Two steel cross beams stand on the floor under a palletizing robot. Something has to tie them together at floor level so that the frame can't rack.
- The beams' facing sides are 1,410 mm apart. Their lower edges have a 10 mm radius. The front beam is 800 long, the rear one 1,200.
- Pallets stand on both sides, 800 apart.
- Bolted plates on the beams begin 12 mm above the floor.
- Two sensors hang above it, 105 mm behind the middle and 175 to each side. Their screws, 24 mm apart, are driven from below.
- The arm's base drive twists the frame with up to 1,400 Nm; floor anchors 1,830 mm apart hold it.
- Wet floors are possible.
- Yearly need: 150.

The twist comes to 1,400 / 1.83 = 765 N sideways at each beam. In a plate 800 wide and 5 thick that is a shear of 0.2 MPa, so strength doesn't set the thickness. A flat sheet of S235, laser-cut and welded to both beams, is the simplest tie, and it is coated with the frame.

Its length is 1,410 mm, the same as the space between the beams. At 5 mm above the floor their rounded edges have drawn back 1.34 mm, which leaves the plate 1.3 mm at each end, and the weld fills that. If each end reached 1.2 mm under its beam's edge, only 0.14 mm would be left. A welded frame of this length isn't that exact: with the beams 1 mm too close, such a plate would stick out 0.6 mm below them, and the frame would stand on it. At 1,410 mm the plate still goes in with the beams 2.6 mm too close. It also stays well below the bolted plates.

The 800 mm width fills the space between the pallets without getting under them. Two 60 mm holes let a driver reach both screws of each sensor.

The part in FreeCAD (millimetres):

```python
"""Floor plate. Ties the beams together at the floor; a driver reaches the pallet sensors through it."""

import FreeCAD as App
import Part
from FreeCAD import Vector

BASE_FRONT, BASE_REAR = -945, 745
BEAM_W = 140
FRONT_SPAN = 800
STRINGER_Y = 175
FLOOR_T = 5
FLOOR_WINDOW = 60
PALLET_EYE = (5, 165, 24)  # x from the arm's axis, a value not used here, and hole spacing of the pallet sensors, which hang at STRINGER_Y and look at an EN 13698-1 pallet's centre block

BASE_L, BASE_X = BASE_REAR - BASE_FRONT, (BASE_REAR + BASE_FRONT) / 2
BEAM_GAP = BASE_L - 2 * BEAM_W


def make_flat(w, h, t, r):
    plate = Part.makeBox(w, h, t, Vector(-w / 2, -h / 2, 0))
    corners = [e for e in plate.Edges if abs(e.CenterOfMass.z - t / 2) < 1e-6]
    return plate.makeFillet(r, corners)


windows = [
    Part.makeCylinder(FLOOR_WINDOW / 2, FLOOR_T + 2, Vector(PALLET_EYE[0] - BASE_X, side * STRINGER_Y, -1))
    for side in (-1, 1)
]

result = make_flat(BEAM_GAP, FRONT_SPAN, FLOOR_T, 2).cut(windows)  # the beams' round edges leave 1.3 at each end for the weld
Part.show(result)
```
